- What it does: encloses the LEDs of a ring light through which a camera looks down, and holds the diffuser below them.
- Datum: the camera's axis and the flat underside of the arm above.
- Arm: a disc 126 mm in diameter with a 68 mm view hole. Four M3 threads on an 82 mm circle, at 45 degrees to the arm. A 9 mm cable hole on the arm's centre line, 43 mm from the axis, midway between two of the threads.
- LED board: a ring, 109 mm outside, 73 mm inside, 1.6 mm thick, with holes on the same 82 mm circle. It gives off up to 3 W.
- Diffuser: an opal ring, 113.5 mm outside, 72.5 mm inside, 2 mm thick.
- Retaining ring under it: 126 mm outside, 108 mm inside, 1 mm thick, with four M3 clearance holes on a 120 mm circle.
- At the lowest setting only 15 mm is free below the arm, for everything.
- No direct LED light may reach the lens. 100 a year.

The housing must carry heat to the arm, shut in stray light and stay shallow. Aluminium does all three. It is milled from the open side and anodised black against reflections.

It is a ring 126 mm across and 11 mm high. With the retaining ring and its screw heads the stack comes to 13.7 mm of the 15 mm. A channel from 72 to 110 mm in diameter leaves a 2 mm roof, on which the board lies. The board's four screws pass through the roof into the arm, so they hold board and housing together.

The inner wall, 2 mm thick, keeps its full height and screens the lens from the LEDs. On the outside a rebate 114 mm in diameter and 2 mm deep seats the diffuser flush. Between board and diffuser 5.4 mm remains for the LEDs and for their light to spread.

The outer wall is 6 mm thick beside the rebate, enough for four M3 threads, 6 mm deep, for the retaining ring.

The part in CadQuery (millimetres):

```python
"""Light housing. Drawn open side up: a ring channel for the board, and a rebate for the diffuser."""

import math
import cadquery as cq

PITCH = {3: 0.5, 4: 0.7, 5: 0.8, 6: 1.0, 8: 1.25}
TAP_DRILL = {3: 2.5, 4: 3.3, 5: 4.2, 6: 5.0, 8: 6.8}
CLEAR = {3: 3.4, 4: 4.5, 5: 5.5, 6: 6.6, 8: 9.0}
DRILL_POINT = 140
RING_D = 126
RING_BORE = 68
HOUSING_H, HOUSING_ROOF, CHANNEL_ID, CHANNEL_OD, REBATE_D = 11, 2, 72, 110, 114
DIFFUSER_T = 2
RETAINER_CIRCLE = 120
RETAINER_THREAD = 6
LED_SCREW_CIRCLE = 82
LEAD_R = 43
LEAD_HOLE = 9
RING_SCREW_ANGLES = (45, 135, 225, 315)
LED_SCREWS = [(LED_SCREW_CIRCLE / 2 * math.cos(math.radians(a)), LED_SCREW_CIRCLE / 2 * math.sin(math.radians(a))) for a in RING_SCREW_ANGLES]
RETAINER_SCREWS = [(RETAINER_CIRCLE / 2 * math.cos(math.radians(a)), RETAINER_CIRCLE / 2 * math.sin(math.radians(a))) for a in RING_SCREW_ANGLES]


def drilled_depth(d, thread):
    return thread + 3 * PITCH[d]


def tapped(d, thread):
    """A blind tapped hole down from the origin: thread, tap drill and its point."""
    r, depth = TAP_DRILL[d] / 2, drilled_depth(d, thread)
    point = r / math.tan(math.radians(DRILL_POINT / 2))
    return (
        cq.Workplane("XZ")
        .polyline([(0, 0), (d / 2, 0), (d / 2, -thread), (r, -thread), (r, -depth), (0, -depth - point)])
        .close()
        .revolve(360, (0, 0), (0, 1))
        .val()
    )


housing = cq.Workplane("XY").circle(RING_D / 2).circle(RING_BORE / 2).extrude(HOUSING_H)
for d, depth in ((CHANNEL_OD, HOUSING_H - HOUSING_ROOF), (REBATE_D, DIFFUSER_T)):
    housing = (
        housing.faces(">Z")
        .workplane(origin=(0, 0, HOUSING_H))
        .circle(d / 2)
        .circle(CHANNEL_ID / 2)
        .cutBlind(-depth)
    )

retainer_hole = tapped(3, RETAINER_THREAD)
housing = (
    housing.faces(">Z")
    .workplane(origin=(0, 0, HOUSING_H))
    .pushPoints(LED_SCREWS)
    .hole(CLEAR[3])
    .pushPoints([(0, LEAD_R)])
    .hole(LEAD_HOLE)
    .pushPoints(RETAINER_SCREWS)
    .cutEach(lambda loc: retainer_hole.moved(loc), True)
)

result = housing
```
